Six solenoid valves sit on the vacuum block of each leak detector. The bonnet closes the valve's chamber, carries the guide tube and completes the magnet's circuit: flux comes in from the coil's steel can and has to cross to the armature's foot.

Heights are outward from the block's face.
- Block: chamber 24 mm wide; four M4 threads on a 28 mm square, for cap screws with heads 7 mm wide and 4 mm high; flat face for an O-ring 26 x 2. One valve stands in a notch 38 mm wide.
- Guide tube: non-magnetic, 15 mm outside, 14 mm inside, starting at 8 mm, joined vacuum tight for good.
- Armature: 13.8 mm, its foot at −2 mm when shut and +1 mm when open.
- Spring: 15.6 mm inside, 18.4 mm outside, pressing outward at −2 mm with up to 31 N.
- Can: 32 mm across, standing at 10 mm; its underside has a recess 20 mm wide and 2.5 mm deep.

High vacuum inside. 3,600 a year.

One part has to seal, weld and carry flux. Stainless 430 is magnetic and needs no plating in the vacuum. I turn it from bar, mill the square and anneal it after the last cut, as cutting spoils its magnetic softness.

The bore is 14.5 mm, so the armature runs on the guide tube alone and crosses a gap of 0.35 mm. With the valve shut, 10 mm of the armature stand in it: π × 14 × 10 = 440 mm² of gap, against 150 mm² of armature, so the gap costs little pull.

The flange is 36 mm square and 6 mm thick, with the O-ring's groove in its face. A 23.9 mm spigot centres it in the chamber, and its end seats the spring.

On top a 30 mm boss lifts the can by 4 mm, the height of the screw heads. The tube stands in a 15.1 mm socket with a weld lip 0.95 mm thick, because a solid edge would draw the heat away from the tube's 0.5 mm wall. The lip fits into the can's recess.

The part in OpenSCAD (millimetres):

```openscad
// Valve bonnet.

$fn = 96;

CHAMBER_D = 24;
// the square flange of valves, gauges and feedthroughs
PAD_W = 36;
PAD_H = 6;
PAD_PITCH = 28;
PAD_CORNER = 4;
PAD_RING = [26, 2];  // O-ring: inner diameter, cord
// a groove's depth and width in cords
SQUEEZED = 0.75;
GROOVE_W = 1.35;
BONNET_BORE = 14.5;
BOSS_D = 30;
BOSS_Z = 10;
WELD_LIP = [17, 1.5];  // diameter, height
GUIDE_D = 15;
GUIDE_Z = 8;
ARMATURE_Z = -2;
CLEAR_M4 = 4.5;

r = CHAMBER_D / 2 - 0.05;
under = ARMATURE_Z;
lip = WELD_LIP[0];
high = WELD_LIP[1];
eps = 0.01;

module disc(d, z0, z1) {
    translate([0, 0, z0]) cylinder(d = d, h = z1 - z0);
}

// A face groove that squeezes its O-ring by a quarter.
module groove(oring) {
    depth = SQUEEZED * oring[1];
    width = GROOVE_W * oring[1];
    translate([0, 0, -eps])
        linear_extrude(depth + eps)
            difference() {
                circle(r = oring[0] / 2 + width);
                circle(d = oring[0]);
            }
}

module square_flange() {
    difference() {
        linear_extrude(PAD_H)
            offset(r = PAD_CORNER)
                square(PAD_W - 2 * PAD_CORNER, center = true);
        for (x = [-1, 1], y = [-1, 1])
            translate([x * PAD_PITCH / 2, y * PAD_PITCH / 2, 0])
                disc(CLEAR_M4, -eps, PAD_H + eps);
        groove(PAD_RING);
    }
}

// Spigot, boss and weld lip.
module body() {
    rotate_extrude()
        polygon([
            [0, under],
            [r - 0.5, under],
            [r, under + 0.5],
            [r, PAD_H],
            [BOSS_D / 2, PAD_H],
            [BOSS_D / 2, BOSS_Z],
            [lip / 2, BOSS_Z],
            [lip / 2, BOSS_Z + high],
            [0, BOSS_Z + high]
        ]);
}

difference() {
    union() {
        square_flange();
        body();
    }
    disc(BONNET_BORE, under - eps, GUIDE_Z + eps);
    disc(GUIDE_D + 0.1, GUIDE_Z, BOSS_Z + high + eps);
}
```
